- Job: lets a parent cure a toy car that pulls to one side, by shifting the middle position of its steering spring from below.
- Datum: the pivot axis, at the underside of the 1.8 mm chassis plate. The plate has a boss there, with a pilot hole for a 2.3 mm tapping screw (head 4.4 mm).
- Spring: two legs of 0.55 mm wire pass 12 mm from the pivot, their centres 3.1 and 5.2 mm above the datum. Their inner faces are 6.05 mm apart, and the part must fill that gap.
- Way in: a window in the plate, from 10.1 to 13.5 mm from the pivot and 9.6 mm wide.
- Overhead: a sliding rod, 7 mm above the datum.
- Below: 6 mm of room.
- Motion: about 8° each way by fingertip. It must then stay put against 1.25 N from one spring leg.
- 60,000 a year.

One leg's 1.25 N at 12 mm is a moment of 15 N mm, so friction under a screw head can hold the setting and no detent is needed. The lever is a flat ABS plate, 1.8 mm thick, that bears on the chassis over a broad area: 9 mm wide at the pivot and 12 mm at the far end, where it also covers the window, but for a slit of up to 0.7 mm along one side when it is turned fully. A 2.5 mm hole lets it turn on the screw.

An upright tab, 1.8 mm thick and 6.2 mm wide at its foot, stands between the spring's legs. It is 6.6 mm high, so it catches both legs and stays 0.4 mm under the sliding rod. At about 8° its edge meets the window, which serves as the stop.

A rib underneath stands 2.2 mm proud for the fingertip. Everything draws straight up or down from the bearing face, so a plain two-part injection mould makes it, without slides.

CAD program (build123d, mm):

```python
"""Trim lever."""

from math import acos, atan2, cos, degrees, dist, radians, sin, tan
from build123d import *

FLOOR_T = 1.8
DRAFT = 1
SLIM = 0.6
SCREW_D = 2.3
SEAT = 1.8


def toward(p, length, angle):
    return p[0] + length * cos(radians(angle)), p[1] + length * sin(radians(angle))


def bearing(a, b):
    return degrees(atan2(b[1] - a[1], b[0] - a[0]))


def cut(*tools):
    add(list(tools), mode=Mode.SUBTRACT)


def outline(points, r=0.0, grow=0.0):
    """A face through the corners, moved outwards by grow, its corners rounded by r."""
    area = sum(a[0] * b[1] - a[1] * b[0] for a, b in zip(points, [*points[1:], points[0]]))
    points = list(points if area > 0 else reversed(points))
    corners = []
    for a, b, c in zip([points[-1], *points], points, [*points[1:], points[0]]):
        bend = (bearing(b, c) - bearing(a, b) + 180) % 360 - 180
        corners.append(toward(b, grow / cos(radians(bend / 2)), bearing(a, b) + bend / 2 - 90))
    face = Face(Wire.make_polygon(corners))
    return face.fillet_2d(r, face.vertices()) if r else face


def strip(a, b, d, d_end=None):
    """A face with a round end of diameter d about a, and another about b."""
    ra, rb, way = d / 2, (d_end or d) / 2, bearing(a, b)
    side = degrees(acos((ra - rb) / dist(a, b)))
    p, q, s, t = toward(a, ra, way - side), toward(b, rb, way - side), toward(b, rb, way + side), toward(a, ra, way + side)
    return Face(Wire([Edge.make_line(p, q), Edge.make_three_point_arc(q, toward(b, rb, way), s), Edge.make_line(s, t), Edge.make_three_point_arc(t, toward(a, -ra, way), p)]))


def prism(face, z0, z1, draft=DRAFT):
    """The face, or the outline through these corners, drawn from z0 to z1 and narrowing on the way."""
    face = face if isinstance(face, Face) else outline(face)
    face = face if face.normal_at().Z > 0 else -face
    high = Vector(0, 0, abs(z1 - z0))
    solid = Solid.extrude_taper(face, high, draft) if draft else Solid.extrude(face, high)
    return Pos(0, 0, z0) * (solid if z1 > z0 else solid.mirror(Plane.XY))


def block(x0, x1, y0, y1, z0, z1, draft=SLIM):
    return prism([(x0, y0), (x1, y0), (x1, y1), (x0, y1)], z0, z1, draft)


def post(at, z0, z1, d, draft=SLIM):
    """A round post or hole from z0 to z1, where it measures d."""
    plane, high = Plane((*at, z0), x_dir=(1, 0, 0), z_dir=(0, 0, z1 - z0)), abs(z1 - z0)
    return Solid.make_cone(d / 2 + high * tan(radians(draft)), d / 2, high, plane) if draft else Solid.make_cylinder(d / 2, high, plane)


def bore(at, z0, z1, d):
    return post(at, z0, z1, d, 0)


SILL_Z = 16
TRAY_TOP = SILL_Z + FLOOR_T
ROD_Z = 23
TRIM_PIVOT = (-26, 0)
TRIM_TAB_X = -14
HAIRPIN = dict(wire=0.55, radius=3.3, legs=(17, 17), turns=3.5, pitch=0.6, preload=65, z=TRAY_TOP + 1.3)  # centres the wheels, and turns the idle motor back with them
TAB_HALF = HAIRPIN["radius"] - HAIRPIN["wire"] / 2 + 0.03

reach = TRIM_TAB_X - TRIM_PIVOT[0]
with BuildPart() as lever:
    add(prism(strip((0, 0), (reach, 0), 9, 12), 0, -SEAT))
    add([block(reach - 0.9, reach + 0.9, -TAB_HALF - 0.03, TAB_HALF + 0.03, 0, ROD_Z - 0.4 - SILL_Z), block(6, reach + 4, -0.8, 0.8, 0, -4)])
    cut(bore((0, 0), 0, -SEAT, SCREW_D + 0.2))

result = lever.part
```
